End plate and rear bearing for the second stage of a vacuum pump. It also admits air to that stage when damp gas is pumped. Positions are (across, up) in mm from the shaft axis; depths run outwards from the face on the stage.

- Journal: ground steel, 23.97 mm, 13.5 mm long, 1,400 rpm, about 90 N. A 12 mm stub runs on through a 12 × 30 × 7 mm lip seal. Oil reaches the bearing from inside the journal, through a jet at 7.5 mm depth.
- A valve spins on the stub from 23 mm depth.
- M6 studs at (±39, −5), (0, 34), (0, −44); M5 screws at (36.6, 8.3), (−36.6, −18.3). The plate is shifted up to 0.2 mm to suit the journal.
- Air tube: 11.9 mm with an O-ring, from above at −20 across, 11 deep, its end 38 up. Below it a 10 mm check ball sits on a spring of 8 mm outside diameter, 12.1 mm long when fitted.
- Air enters the stage at (−21, −19), through a small jet.
- The room round the shaft is vented to (−27, 0).
- Need: 3,000 yearly.

The journal can run directly in oil-wetted cast iron: 90 N on roughly 24 × 11 mm is 0.3 MPa. I sand-cast the plate, stress-relieve it, and grind the face and the 24 mm bore.

It is 22 mm thick. The air tube's 12 mm socket then has 5 mm of iron on each side, and the spinning valve still clears by 1 mm. The seal takes the outer 7 mm in a 30 mm counterbore, and the rest is bearing.

One vertical drilling makes the air path. It is 12 mm wide for tube and ball, then 8.5 mm to a flat spring seat 30 mm down, then 6 mm to the level of the jet. Two 3 mm flutes let air past the open ball. The jet is 1.2 mm.

A groove 3 mm wide and 2 mm deep in the ground face vents the room round the shaft. Holes of 5.5 and 6.6 mm leave the screws and studs the play for setting the plate. The mouths for seal, journal and O-ring are chamfered.

CAD program (build123d, mm):

```python
"""Rear cover. x is across and y up from the shaft axis; z = 0 is the outer face and z = 22 the face on the stage, so a depth is 22 - z."""

from collections import namedtuple
from math import cos, radians, sin, tan
from build123d import *

CLEAR = {3: 3.4, 4: 4.5, 5: 5.5, 6: 6.6}
COARSE = {2.5: 0.45, 3: 0.5, 4: 0.7, 5: 0.8, 6: 1}
BORE_D, ROTOR_D, JOURNAL_D = 60, 50, 24  # the stage's bore, its rotor and the journal
ECC = (BORE_D - ROTOR_D) / 2
SETTING_ANGLE = 20
SETTING_HEAD = 9.5
SETTING_GRIP = 22
LEAD_IN, LEAD_ANGLE = 0.7, 30  # at the mouth of each bore that takes a seal or a journal
REAR_T = 22
STACK_R, STACK_TOP, SAND_DRAFT = 46, 48, 1
STUD_R = 39
STUDS = [(STUD_R, -ECC), (0, STUD_R - ECC), (-STUD_R, -ECC), (0, -STUD_R - ECC)]
SEAL_W = 7
REAR_SEAL_D = 30
VENT_U, VENT_W, VENT_DEPTH = -27, 3, 2  # a groove from the room between the vanes to the pocket that is cut off from the inlet
BALLAST_Y = -20
TUBE_FIT = 12
CHECK_FLOOR = 30
BALLAST_PORT = (-21, -19)
UP = (0, 0, 1)
DOWN = (0, 0, -1)
FROM_TOP = (0, -1, 0)
Holes = namedtuple("Holes", "name places along d depth kind pitch", defaults=("drill", None))


def level(points, z):
    return [(u, v, z) for u, v in points]


def polar(r, angle):
    return r * cos(radians(angle)), r * sin(radians(angle))


def pilot(h):
    """Diameter and depth of the drilled hole under a thread or a reamed seat."""
    if h.kind == "tap":
        pitch = h.pitch or COARSE[h.d]
        return h.d - pitch, h.depth + 3 * pitch
    return (round(h.d - 0.2, 1), h.depth + 1) if h.kind == "ream" else (h.d, h.depth)


def setting_places(joint):
    """The two setting screws of a joint, counted from the front; those of the next joint lean the other way."""
    return [(u, v - ECC) for u, v in (polar(r, SETTING_ANGLE * (-1) ** joint) for r in (STUD_R, -STUD_R))]


def setting_holes(joint, z, along, t, grip=SETTING_GRIP):
    places = level(setting_places(joint), z)
    return [Holes("setting screw heads", places, along, SETTING_HEAD, t - grip, "flat")] * (t > grip) + [Holes("setting screws", places, along, CLEAR[5], t + 1)]


BALLAST_MOUTH = [(BALLAST_Y, STACK_TOP, REAR_T / 2)]
REAR_HOLES = [*setting_holes(4, 0, UP, REAR_T), Holes("stud holes", level(STUDS, REAR_T), DOWN, CLEAR[6], REAR_T + 0.5),
              Holes("flutes past the open check ball", [(BALLAST_Y + u, STACK_TOP, REAR_T / 2) for u in (-4.2, 4.2)], FROM_TOP, 3, 25),
              Holes("ballast jet", level([BALLAST_PORT], REAR_T), DOWN, 1.2, REAR_T / 2 - 1),
              Holes("ballast socket", BALLAST_MOUTH, FROM_TOP, TUBE_FIT, 19, "ream"),
              Holes("check spring seat", BALLAST_MOUTH, FROM_TOP, 8.5, CHECK_FLOOR, "flat"),
              Holes("ballast passage", BALLAST_MOUTH, FROM_TOP, 6, STACK_TOP - BALLAST_PORT[1] + 1)]


def rod(d, z0, z1, at=((0, 0),), mode=Mode.ADD):
    with Locations(*level(at, (z0 + z1) / 2)):
        Cylinder(d / 2, abs(z1 - z0), mode=mode)


def bore(d, z0, z1, at=((0, 0),)):
    rod(d, z0, z1, at, Mode.SUBTRACT)


def drill(holes):
    for h in holes:
        d, depth = pilot(h)
        point = 0 if h.kind == "flat" else d / 2 * tan(radians(20))
        with BuildPart() as tool:
            spin([(0, 0), (d / 2, 0), (d / 2, depth), (0, depth + point)])
            rod(h.d, 0, h.depth)
        with Locations(*[Plane(place, z_dir=h.along) for place in h.places]):
            add(tool.part, mode=Mode.SUBTRACT)


def spin(points, mode=Mode.ADD):
    with BuildSketch(Plane.XZ) as half:
        Polygon(*points, align=None)
    revolve(half.sketch, Axis.Z, mode=mode)


def lead_in(mouth, along, d):
    with Locations(Plane(mouth, z_dir=along)):
        Cone(d / 2 + LEAD_IN, d / 2 - LEAD_IN, 2 * LEAD_IN / tan(radians(LEAD_ANGLE)), align=(Align.CENTER, Align.CENTER, Align.MIN), mode=Mode.SUBTRACT)


def plate_blank(t, stock=0):
    """A stator or plate, drafted both ways from its middle; stock lies on both faces and the top."""
    with BuildPart() as p:
        with BuildSketch(Plane.XY.offset(t / 2)), Locations((0, -ECC)):
            Circle(STACK_R)
            Rectangle(2 * STACK_R, ECC + STACK_TOP + (stock or 1), align=(Align.CENTER, Align.MIN))
        extrude(amount=t / 2 + stock, taper=SAND_DRAFT)
        mirror(about=Plane.XY.offset(t / 2))
        if not stock:
            split(bisect_by=Plane.XZ.offset(-STACK_TOP))
    return p.part


def bearing_plate(t):
    """The plate behind a stage, with the groove that vents the room between its vanes."""
    with BuildPart() as p:
        add(plate_blank(t))
        bore(JOURNAL_D, 0, t)
        lead_in((0, 0, t), DOWN, JOURNAL_D)
        with BuildSketch(Plane.XY.offset(t)), Locations((VENT_U / 2, 0)):
            SlotCenterToCenter(-VENT_U, VENT_W)
        extrude(amount=-VENT_DEPTH, mode=Mode.SUBTRACT)
    return p.part


with BuildPart() as p:
    add(bearing_plate(REAR_T))
    bore(REAR_SEAL_D, 0, SEAL_W)
    lead_in((0, 0, 0), UP, REAR_SEAL_D)
    drill(REAR_HOLES)
    lead_in(*BALLAST_MOUTH, FROM_TOP, TUBE_FIT)

result = p.part
```
